- Ties the left and right legs of a spraying drone together, so that they do not spread on landing.
- Datum: the drone's centreline, 206 mm above the ground.
- The legs lean inward by 20 degrees. At this height their axes are 330.7 mm to each side.
- A clamp on each leg takes the part in a 20 mm bore, whose mouth is 56 mm inside the leg's axis. In the bore the leg's own wall reaches 16.4 mm inward from that axis. An M4 bolt crosses it level, fore and aft, 42 mm from that axis.
- Load: at 4 g each leg's foot is pushed up with 625 N, 236 mm outside the leg's top and 669 mm below it.
- The rear one also carries a 45 g flow meter on a 20 mm clip.
- Wet crops, mud, chemicals; 600 a year.

Taking moments about the leg's top, the pull is 625 N x 236 / 463 = 319 N. That is little, so a straight tube is enough. It is sawn from 20 x 1.5 mm 6061, drilled in a jig and anodised.

At the bolt holes 75 mm² of section remain, which see 4 MPa from the pull. Even if the clamps passed on the leg's whole bending, 625 N x 67 mm, the tube would see only about 112 MPa. The bolt presses on the walls with 27 MPa. The clamps' 20 mm bore sets the diameter, so the tube is far stronger than the pull needs.

The length is 619.3 mm, which gives 35 mm of hold in each clamp and stays 4.6 mm clear of each leg. A 4.2 mm hole crosses the tube 21 mm from each end. The part is the same from either end, and one piece serves front and rear.

CAD program (CadQuery, mm):

```python
"""Brace."""

import math
import cadquery as cq


def sin(degrees):
    return math.sin(math.radians(degrees))


def cos(degrees):
    return math.cos(math.radians(degrees))


SIDES = (-1, 1)
LOCK_HOLE = 4.2
LEAN = 20
TRACK = 398
BRACE_D = 20
GEAR_WALL = 1.5
BUFFER_D = 42
SKID_Z = BUFFER_D / 2
BRACE_Z = 206
BRACE_BRANCH = (BRACE_D, LEAN, 21, 42, 56)
BRACE_AT = (BRACE_Z - SKID_Z) / cos(LEAN)
BRACE_L = 2 * (TRACK - BRACE_AT * sin(LEAN) - BRACE_BRANCH[2])
BRACE_HOLES = [(s * (BRACE_L / 2 + BRACE_BRANCH[2] - BRACE_BRANCH[3]), 0) for s in SIDES]

holes = (
    cq.Workplane("XZ", origin=(0, BRACE_D / 2, 0))
    .pushPoints(BRACE_HOLES)
    .circle(LOCK_HOLE / 2)
    .extrude(BRACE_D)
)

result = (
    cq.Workplane("YZ", origin=(-BRACE_L / 2, 0, 0))
    .circle(BRACE_D / 2)
    .circle(BRACE_D / 2 - GEAR_WALL)
    .extrude(BRACE_L)
    .cut(holes)
)
```
